A server's front panel needs a push button that works a small switch behind a steel rail. Measure back from the panel's front face, on the button's axis.

The panel is 1.8 mm thick with a 5.0 mm hole. The rail lies from 6 to 7 mm back and has a 3.0 mm hole. The switch's plunger waits 8.6 mm back; it needs 2.2 N, closes within 0.3 mm and pushes the button back out. Its board has 3.7 mm holes for M3 screws and is set at assembly, so that the switch is just shut with the button on its stop. A light guide lies 5.2 mm to the left of the axis and a rib 4.4 mm to the right.

The button must not stand proud, must not fall out forwards, and must keep a 50 N push off the switch. It goes in from the front before the panel is fitted. Indoor use, flame-rated; 15,000 a year.

One round, stepped piece in flame-rated PC-ABS does the job, moulded with 1 degree of draft. The 4.6 mm cap ends flush with the panel and has 0.2 mm of room all round. Behind the panel a 6.4 mm flange overlaps the hole by 0.7 mm a side, which traps the button, and still clears the rib by 1.2 mm.

A 4.4 mm body follows and ends in a shoulder 5.7 mm back, 0.3 mm before the rail. That gap is the whole travel. It leaves nothing over for tolerances, so the setting of the switch's board must take them up; its holes allow 0.35 mm each way. A hard push then lands on steel: 50 N on about 7.5 mm² is 7 MPa. Only the 2.7 mm stem goes on through the rail, to the plunger at 8.6 mm. The cap's front edge is rounded by 0.5 mm.

The model, in FreeCAD:

```python
"""Power button. Flush with the front panel (the fascia); its shoulder meets the steel rail, which takes a hard push in place of the switch."""

from math import radians, tan
import FreeCAD as App
import Part
from FreeCAD import Vector

RAIL_Y = 6
FASCIA_T = 1.8
BUTTON_D = 4.6
BUTTON_TRAVEL = 0.3
STEM_D = 2.6
STEM_END = 8.6
DRAFT = 1


def peg(d, y):
    """Profile side (radius, y) of a moulded round peg that narrows from y[0] to y[1]."""
    length = abs(y[1] - y[0])
    return [(d / 2, y[0]), (d / 2 - length * tan(radians(DRAFT)), y[1])]


flange, shoulder = FASCIA_T + 1.2, RAIL_Y - BUTTON_TRAVEL
profile = [
    (0, 0),
    *reversed(peg(BUTTON_D, (FASCIA_T, 0))),
    *peg(BUTTON_D + 1.8, (FASCIA_T, flange)),
    *peg(BUTTON_D - 0.2, (flange, shoulder)),
    *peg(STEM_D + 0.1, (shoulder, STEM_END)),
    (0, STEM_END),
]
outline = Part.makePolygon([Vector(x, y, 0) for x, y in profile + profile[:1]])
button = Part.Face(outline).revolve(Vector(0, 0, 0), Vector(0, 1, 0), 360)
front_edges = [e for e in button.Edges if e.BoundBox.YMax < 0.01]
button = button.makeFillet(0.5, front_edges)

result = button
Part.show(result)
```
